The cable sleeve of a robot arm arches over to the elbow and must be held there, clear of the housing. Design the bracket.

Datum: the housing's flat pad is z = 0, and the sleeve's side of the bracket is the plane y = 0. Two M6 threads lie in the pad at (±15, −24). The sleeve is 54 in diameter and is held by a worm-drive band, 12 wide, centred at x −35, z 112. There the sleeve runs alongside y = 0, leaning 20° from upright toward −x, so that it clears the lower arm when the elbow folds back.

Reckon with a pull of 150 N at the band, square to the plane. Customers will also strap hoses of their own to the bracket. It works in dust, in plain view. 200 a year.

One bent sheet can meet both planes: a foot on the pad and a leg up to the band. I use 4.76 mm mild steel, laser-cut flat, bent once and painted.

The leg is 56 mm wide. It starts upright and leans 20° from a knee 16 mm above the pad. The lean lies in the plane of the sheet, so it costs nothing but a different outline. At the top, a tongue 30 mm wide and 28 long goes under the band, and its shoulders keep the band from sliding down.

Two slots across the leg, 32 x 7 mm, take the customer's straps. They make the weakest section: 24 mm of steel is left, 80 mm below the band. There 150 x 80 = 12,000 N mm over 91 mm³ gives about 130 MPa, against a yield of 235. The bend itself sees only about 80 MPa.

The model, in FreeCAD:

```python
"""Elbow bracket."""

import math
import FreeCAD as App
import Part
from FreeCAD import Vector

CLEAR = {3: 3.4, 4: 4.5, 5: 5.5, 6: 6.6, 8: 9, 10: 11, 12: 13.5, 16: 17.5}
PLATE = 4.76


def corners_of(dx, dy, about):
    return [(about[0] + i * dx, about[1] + j * dy) for i, j in ((1, 1), (-1, 1), (-1, -1), (1, -1))]


TONGUE = (30, 28)
ELBOW_BRACKET = (56, 40, 104)
ELBOW_BRACKET_HOLES = [(-15, -24), (15, -24)]
BRACKET_LEAN, BRACKET_KNEE = 20, 16  # above its knee the leg leans forward, so that the sleeve clears the lower arm with the elbow folded right back
BRACKET_SLOTS, BRACKET_SLOT = (26, 50), (32, 7)


def cornered(corners):
    """The face of a polygon whose corners (point, r) are rounded."""
    bends = []
    for before, corner, after in zip([corners[-1], *corners], corners, [*corners[1:], corners[0]]):
        p, r = corner
        if not r:
            bends.append((p,))
            continue
        u, v = (before[0] - p).normalize(), (after[0] - p).normalize()
        half = u.getAngle(v) / 2
        middle = (u + v).normalize()
        bends.append((p + u * (r / math.tan(half)), p + middle * (r / math.sin(half) - r), p + v * (r / math.tan(half))))
    edges = []
    for bend, following in zip(bends, [*bends[1:], bends[0]]):
        if len(bend) == 3:
            edges.append(Part.Arc(*bend).toShape())
        if (following[0] - bend[-1]).Length > 1e-6:
            edges.append(Part.LineSegment(bend[-1], following[0]).toShape())
    return Part.Face(Part.Wire(edges))


def angle_bracket(thickness, wide, foot, leg, holes):
    """The foot lies on z = 0 and reaches to y = -foot; the leg stands up with its outside at y = 0."""
    profile = [(-foot, 0, 0), (0, 0, 2 * thickness), (0, leg, 0), (-thickness, leg, 0), (-thickness, thickness, thickness), (-foot, thickness, 0)]
    bracket = cornered([(Vector(-wide / 2, y, z), r) for y, z, r in profile]).extrude(Vector(wide, 0, 0))
    for x, y in holes:
        bracket = bracket.cut(Part.makeCylinder(CLEAR[6] / 2, 3 * thickness, Vector(x, y, -thickness)))
    return bracket


def on_leg(across, along):
    """A place on the elbow bracket's leaning leg, from its knee."""
    lean = App.Rotation(Vector(0, 1, 0), -BRACKET_LEAN)
    return Vector(0, 0, BRACKET_KNEE) + lean.multVec(Vector(across, 0, along))


def elbow_leg():
    """The corners of that leg above its bend, anticlockwise: place, rounding."""
    half, tongue, shoulder = ELBOW_BRACKET[0] / 2, TONGUE[0] / 2, ELBOW_BRACKET[2] - BRACKET_KNEE
    knee = half * math.tan(math.radians(BRACKET_LEAN / 2))
    top = [(half, shoulder, 3), (tongue, shoulder, 3), (tongue, shoulder + TONGUE[1], 3)]
    top += [(-x, z, r) for x, z, r in top[::-1]]
    return [(Vector(half, 0, BRACKET_KNEE + knee), 0), *((on_leg(x, z), r) for x, z, r in top), (Vector(-half, 0, BRACKET_KNEE - knee), 0)]


def elbow_slots():
    """The corners of the slots across that leg, which take the ties of a user's hoses."""
    long, wide = BRACKET_SLOT
    return [[(on_leg(*at), 3) for at in corners_of(long / 2, wide / 2, (0, along))] for along in BRACKET_SLOTS]


wide, foot, _ = ELBOW_BRACKET
through = Vector(0, -PLATE, 0)
bracket = angle_bracket(PLATE, wide, foot, 2 * PLATE + 0.5, ELBOW_BRACKET_HOLES)
leg = cornered([(Vector(-wide / 2, 0, 2 * PLATE), 0), (Vector(wide / 2, 0, 2 * PLATE), 0), *elbow_leg()]).extrude(through)
bracket = bracket.fuse(leg).removeSplitter()
for slot in elbow_slots():
    bracket = bracket.cut(cornered(slot).extrude(through))

result = bracket
Part.show(result)
```
